A small turntable must stand 8 mm higher than its own underside allows, so that its disc clears the 80 mm panes that stand under the rim. Design what goes between it and the painted bench top. The turntable's flat underside is 148 mm wide and reaches 94 mm forward and 74 mm back from the axis, with 5 mm corners. Four M5 screws come up through the bench, at 45° on a 135 mm circle. Turntable and load weigh about 8 kg. The edge stays in view, indoors, and 2,000 are needed a year.

Only thickness and flatness matter here, and the load is mere compression, so a plate of 8 mm acrylic sheet does the job. A laser leaves its edge clean enough to stay in view without further work.

The outline is 150 × 170 mm with 5 mm corners, which shows an even 1 mm border round the turntable's underside and supports all of it.

The four holes are 9 mm for M5 screws. The bench and the turntable locate the screws, so the plate need not. With 2 mm of air round each shank no screw can press sideways on a hole's edge, where acrylic would crack. It has no other features.

CAD program (build123d, mm):

```python
"""Table base."""

import math
from typing import NamedTuple
from build123d import *

SHELL_W = 150
SHELL_FRONT = -95
TABLE_BASE = 8
SLEW_CIRCLE = 135
Z = Vector(0, 0, 1)
PITCH = {2: 0.4, 2.5: 0.45, 3: 0.5, 4: 0.7, 5: 0.8, 6: 1, 8: 1.25}


class Holes(NamedTuple):
    """Like holes. places: (mouth, way into the piece). thread: its depth, if d is a thread's size."""
    places: list
    d: float
    depth: float
    thread: float = 0
    sink: float = 0  # countersink's diameter
    counter: tuple = ()  # counterbore's diameter and depth
    reamed: bool = False
    fine: float = 0  # pitch of a fine thread

    @property
    def core(self):
        """The drill's diameter."""
        if not self.thread:
            return round(self.d - 0.2, 1) if self.reamed else self.d
        size = self.d - (self.fine or PITCH[self.d])
        return round(size + 0.001, 2 if size < 3 else 1)

    @property
    def drilled(self):
        return self.depth + 0.6 * self.reamed


def polar(radius, degrees, z=0.0):
    return Vector(radius * math.cos(math.radians(degrees)), radius * math.sin(math.radians(degrees)), z)


def on_circle(diameter, count, z, way, start=0):
    return [(polar(diameter / 2, start + 360 * k / count, z), way) for k in range(count)]


def outline(corners, plane=Plane.XZ):
    """A closed sketch through corners; a third number is that corner's radius."""
    with BuildSketch(plane) as sketch:
        Polygon(*[c[:2] for c in corners], align=None)
        for c in corners:
            if len(c) > 2:
                fillet(sketch.vertices().sort_by_distance((c[0], c[1], 0))[0], c[2])
    return sketch.sketch


def turned(corners):
    """A half section of (radius, z), revolved about z."""
    with BuildPart() as body:
        revolve(outline(corners), Axis.Z)
    return body.part


def drill(*patterns):
    """Cuts the holes out of the part that is being built."""
    for h in patterns:
        r = h.d / 2
        if h.counter:
            mouth = [(h.counter[0] / 2, -0.2), (h.counter[0] / 2, h.counter[1]), (r, h.counter[1])]
        elif h.sink:
            mouth = [(h.sink / 2 + 0.2, -0.2), (r, h.sink / 2 - r)]
        else:
            mouth = [(r, -0.2)]
        full = h.thread or h.depth + 0.5 * h.reamed
        floor = [(r, full), (h.core / 2, full), (h.core / 2, h.drilled)] if h.core < h.d else [(r, full)]
        tool = turned([(0, -0.2), *mouth, *floor, (0, h.drilled)])
        add([Plane(at, z_dir=way).location * tool.solid() for at, way in h.places], mode=Mode.SUBTRACT, clean=False)


def shell_plan(inset=0.0, z=0.0):
    with BuildSketch(Plane.XY.offset(z)) as plan:
        with Locations((0, (SHELL_FRONT + SHELL_W / 2) / 2)):
            RectangleRounded(SHELL_W - 2 * inset, SHELL_W / 2 - SHELL_FRONT - 2 * inset, 5)
    return plan.sketch


with BuildPart() as base:
    extrude(shell_plan(), amount=TABLE_BASE)
    drill(Holes(on_circle(SLEW_CIRCLE, 4, 0, Z, 45), 9, TABLE_BASE + 1))

result = base.part
```
